- Foot of a small dispensing robot: it joins two upright walls to a line's table.
- Datum: centre of the foot; x to the right, y to the rear.
- Table: M6 threads at x = -75 and 48, y = -99, 0 and 99; 8 mm dowels at (-75, -49) and (48, 49).
- Walls: 12 mm thick and 220 mm long in y, centred at x = -41 and 67. Each has three M6 threads in its lower edge, at y = -90, 0 and 90. They must stand parallel without a jig.
- The table is flat, so nothing may project below.
- Load: 20 kg, and in a crash 2.7 kN along y, up to 213 mm above the table.
- Room: 200 x 250 mm.
- Dry factory hall; 20 a year.

The crash decides the foot: 2.7 kN x 213 mm tips it about its rear edge and pulls about 1.1 kN on each front M6. A plate 15 mm thick takes that, and leaves depth for screw heads on both faces. It measures 170 x 220 mm, as long as the walls.

I mill it from 6061 plate and anodise it. Two grooves, 12.1 mm wide and 2 mm deep, run the full length and hold the walls parallel, so the screws only clamp. The wall screws come from below in 6.5 mm counterbores, which leave their 6 mm heads clear of the table. The six anchor holes are counterbored from above; the dowel hole is reamed through and the dowel slot milled through. Outline, grooves, anchor holes, dowel hole and slot are cut in one set-up, so the walls stand true to the dowels. Two round 8.00 mm holes would have no play on dowels that stand 157 mm apart, and a small error in that distance would keep the foot off the table. So the hole at (-75, -49) is 8.03 mm, and the one at (48, 49) is a slot 8.03 mm wide and 1 mm longer, pointing at the first, which takes up 0.5 mm either way; both sizes hold after anodising. The corners have 3 mm chamfers.

The model, in CadQuery:

```python
"""Base plate."""

import math
import cadquery as cq

FIT = 0.05  # play of a register
CLEARANCE = 6.6  # M6, ISO 273, medium
COUNTERBORE = 11
RECESS = 6.5  # depth of the counterbore

DEPTH = 220
PLATE = 15
GROOVE = 2  # depth of the grooves that locate the walls; a wall is pushed against one flank as it is screwed down
BASE_WIDTH, BASE_CORNER = 170, 3
WALL = 12
WALL_SPAN = 108
PEDESTAL_X = 13
WALL_SCREW_Y = (-90, 0, 90)
ANCHOR_X, ANCHOR_Y, ANCHOR_PIN_Y = (-75, 48), (-99, 0, 99), 49
BASE_PIN_SLIP = 8.03  # hole and slot for the table's 8 mm dowels, after anodising

WALL_X = (PEDESTAL_X - WALL_SPAN / 2, PEDESTAL_X + WALL_SPAN / 2)
TOP = cq.Workplane("XY", origin=(0, 0, PLATE))
BOTTOM = cq.Workplane(cq.Plane(origin=(0, 0, 0), xDir=(1, 0, 0), normal=(0, 0, -1)))

plate = (
    cq.Workplane("XY")
    .box(BASE_WIDTH, DEPTH, PLATE, centered=(True, True, False))
    .edges("|Z")
    .chamfer(BASE_CORNER)
)

# Anchors to the table, from above
plate = (
    plate.copyWorkplane(TOP)
    .pushPoints([(x, y) for x in ANCHOR_X for y in ANCHOR_Y])
    .cboreHole(CLEARANCE, COUNTERBORE, RECESS)
)

# Screws into the walls, from below
plate = (
    plate.copyWorkplane(BOTTOM)
    .pushPoints([(x, y) for x in WALL_X for y in WALL_SCREW_Y])
    .cboreHole(CLEARANCE, COUNTERBORE, RECESS)
)

# Grooves for the walls
plate = (
    plate.copyWorkplane(TOP)
    .pushPoints([(x, 0) for x in WALL_X])
    .rect(WALL + 2 * FIT, DEPTH)
    .cutBlind(-GROOVE)
)

# The far dowel of a pair stands in a slot, which takes up the error in their distance.
near, far = (ANCHOR_X[0], -ANCHOR_PIN_Y), (ANCHOR_X[1], ANCHOR_PIN_Y)
slot_angle = math.degrees(math.atan2(far[1] - near[1], far[0] - near[0]))
plate = plate.copyWorkplane(TOP).pushPoints([near]).hole(BASE_PIN_SLIP)
plate = (
    plate.copyWorkplane(TOP)
    .pushPoints([far])
    .slot2D(1 + BASE_PIN_SLIP, BASE_PIN_SLIP, slot_angle)
    .cutBlind(-PLATE)
)

result = plate
```
